The beam's ball screw needs a fixed end that takes all its thrust, up to 1 kN either way. Heights are from the beam's top face, lengths from its motor end.

The screw's axis is 23 mm up. On its 10 mm journal sit two angular contact bearings, 22 mm outside, filling 26 to 38 mm, then a 13.5 mm spacer to 39.5 mm. A locknut, 18 mm across, lies from 22 to 26 mm, and a 20 mm coupling ends at 21.8 mm; its clamp screws must stay reachable from above. A cover presses the outer rings home with four M3 screws, 25 × 16 mm apart round the axis.

M4 threads wait in the beam at 25 mm to each side, 22.25 and 34.25 mm along. Between them runs a plinth 38 mm wide, its rib 2.5 mm high. The rails begin at 41 mm, and a plate sweeps past 39 mm up. The screw must be able to set the block's sideways position. 300 a year.

Thrust acts 23 mm above the feet, so 1 kN tips the block with 23 N m. Long feet answer that: they run 22.5 mm along the beam. Shared by distance from the tipping edge, the worst M4 screw sees about 610 N.

The boss that holds the bearings is only 12.5 mm long. The space in front of it, between the feet, is open over 38 mm, for locknut, coupling and a key from above. The boss is 38 mm up, 1 mm under the passing plate.

The bearing seat is 22 mm and 11 mm deep, and ends at a shoulder with a 19.5 mm hole that touches only the outer ring. The pair stands 1 mm out of the boss, so the cover clamps the rings and not the block.

A notch 38.4 mm wide and 3 mm high bridges the plinth with 0.4 mm of play, within which the screw centres the block. It is milled from 6061-T6 bar in four set-ups.

The part in CadQuery (millimetres):

```python
"""Support block. y = 0 is the beam's underside, 20 mm below its top face; z runs along the beam from its motor end."""

import cadquery as cq

PITCH = {2.5: 0.45, 3: 0.5, 4: 0.7, 5: 0.8}
CLEARANCE = {2.5: 2.7, 3: 3.4, 4: 4.5, 5: 5.5}
COUNTERBORE = {2.5: (5, 2.7), 3: (6, 3.2), 4: (7.5, 4.3), 5: (9.5, 5.5)}  # diameter, depth
TAP_RUNOUT = 2  # pitches of drilled hole under a blind thread
LEAD_IN = 0.5
CENTRING_PLAY = 0.4  # the block shifts sideways within it until it is centred on the ball screw
WIDE_W, WIDE_H, WIDE_AXIS = 80, 20, 43
RAIL_SPAN = 50
RAIL_W = 12
FIXED_BEARING = (10, 22, 6, 13.8)  # 7900 2RS, 25 degrees
FIXED_SEAT_D = FIXED_BEARING[1]
SPACER_T = 1.5
TAIL_ABOVE_AXIS = 15
WIDE_TAIL_H = WIDE_AXIS + TAIL_ABOVE_AXIS
SUPPORT_Z, SUPPORT_L, FOOT_TOP, FOOT_CHAMFER = 17, 22.5, 35, 1
BOSS_W, BOSS_L, BOSS_CHAMFER = 38, 12.5, 4
FOOT_HOLE_SPAN = 12
BRIDGE_W, BRIDGE_H = RAIL_SPAN - RAIL_W + CENTRING_PLAY, 3  # the notch that fits over the beam's plinth
SHOULDER_D = 19.5
COVER_HOLES, COVER_THREAD = (25, 16), 7
FIXED_END = SUPPORT_Z + SUPPORT_L
BOSS_Z, SPACER_Z = FIXED_END - BOSS_L, FIXED_END - SPACER_T


def tap_drill(size):
    return size - PITCH[size]


def symmetric(half):
    return half + [(-x, y) for x, y in half[::-1]]


SUPPORT_OUTLINE = symmetric([
    (WIDE_W / 2, WIDE_H), (WIDE_W / 2, FOOT_TOP - FOOT_CHAMFER), (WIDE_W / 2 - FOOT_CHAMFER, FOOT_TOP), (BOSS_W / 2, FOOT_TOP),
    (BOSS_W / 2, WIDE_TAIL_H - BOSS_CHAMFER), (BOSS_W / 2 - BOSS_CHAMFER, WIDE_TAIL_H)])

part = (
    cq.Workplane("XY", origin=(0, 0, SUPPORT_Z))
    .polyline(SUPPORT_OUTLINE).close()
    .extrude(SUPPORT_L)
    .moveTo(0, WIDE_H).rect(BRIDGE_W, BRIDGE_H, centered=(True, False))
    .cutBlind(SUPPORT_L)
    .moveTo(0, 0).rect(BOSS_W, WIDE_TAIL_H, centered=(True, False))  # room for the coupling between the feet
    .cutBlind(SUPPORT_L - BOSS_L)
)

# seat of the 7900 pair and the shoulder behind it, each with a lead-in
bore = (
    cq.Workplane("XZ", origin=(0, WIDE_AXIS, 0))
    .polyline([
        (0, BOSS_Z), (FIXED_SEAT_D / 2 + LEAD_IN, BOSS_Z), (FIXED_SEAT_D / 2, BOSS_Z + LEAD_IN),
        (FIXED_SEAT_D / 2, SPACER_Z), (SHOULDER_D / 2, SPACER_Z),
        (SHOULDER_D / 2, FIXED_END - LEAD_IN), (SHOULDER_D / 2 + LEAD_IN, FIXED_END), (0, FIXED_END)])
    .close()
    .revolve(360, (0, 0, 0), (0, 1, 0))
)
part = part.cut(bore)

# tapped holes for the cover
part = (
    part.copyWorkplane(cq.Workplane("back", origin=(0, WIDE_AXIS, BOSS_Z)))
    .rarray(*COVER_HOLES, 2, 2)
    .hole(3, COVER_THREAD)
    .rarray(*COVER_HOLES, 2, 2)
    .hole(tap_drill(3), COVER_THREAD + TAP_RUNOUT * PITCH[3])
)

# counterbored holes in the feet
part = (
    part.copyWorkplane(cq.Workplane("ZX", origin=(0, FOOT_TOP, SUPPORT_Z + SUPPORT_L / 2)))
    .rarray(FOOT_HOLE_SPAN, RAIL_SPAN, 2, 2)
    .cboreHole(CLEARANCE[4], *COUNTERBORE[4])
)

result = part
```
